- Holds the gland, the bearing and seal carrier for the rod, in the open end of a hydraulic cylinder.
- The barrel is 60 mm outside, with an M60 × 1.5 thread over its last 26 mm.
- The gland's flange, 57 mm across and 6 mm thick, lies on the barrel's end. A snout, 45 mm across and 9 mm long, stands out beyond it.
- The piston lands on the gland at the end of its stroke. In a blow that pulls 60 kN on this joint.
- It must come off for new seals, with ordinary hand tools.
- Salt, wet and gravel.
- Two cylinders per machine, 400 a year.

The flange has to be pressed onto the barrel's end, so the nut is a cap: a thread round the barrel, and an inner shoulder over the flange. It is turned from thick-walled S355 tube and painted, with the thread masked.

The shoulder sits 29 mm deep. Less the 6 mm flange, 23 mm of barrel lies inside, and 22 mm of the nut is threaded. Behind the thread a 60.5 mm relief gives the tool room to run out. There the wall is thinnest: with an outside of 70 mm, 60 kN gives about 62 MPa on average. The relief's inner corner is sharp and will see more.

The end wall is 8 mm thick, with a 46 mm hole that clears the snout. The flange bears on it over the ring between 46 and 57 mm, at about 67 MPa.

Two 5 mm holes in the end face, 58 mm apart, take a face spanner. The outside stays plain and round.

The model, in CadQuery:

```python
"""Gland nut."""

import cadquery as cq

TUBE_D = 60
SNOUT_D = 45
NUT_D, NUT_L, NUT_THREAD, NUT_DEPTH, NUT_HOLE, NUT_RELIEF = 70, 37, 22, 29, SNOUT_D + 1, 60.5
PEG_D, PEG_DEPTH, PEG_PCD = 5, 5, 58  # for a face spanner

relief = (
    cq.Workplane("XY", origin=(0, 0, NUT_THREAD))
    .circle(NUT_RELIEF / 2)
    .extrude(NUT_DEPTH - NUT_THREAD)
)

result = (
    cq.Workplane("XY")
    .circle(NUT_D / 2)
    .extrude(NUT_L)
    .edges("%CIRCLE")
    .chamfer(1.5)
    .faces("<Z")
    .workplane()
    .cboreHole(NUT_HOLE, TUBE_D, NUT_THREAD)
    .cut(relief)
    .faces(">Z")
    .workplane(origin=(0, 0, NUT_L))
    .polarArray(PEG_PCD / 2, 0, 360, 2)
    .hole(PEG_D, PEG_DEPTH)
)
```
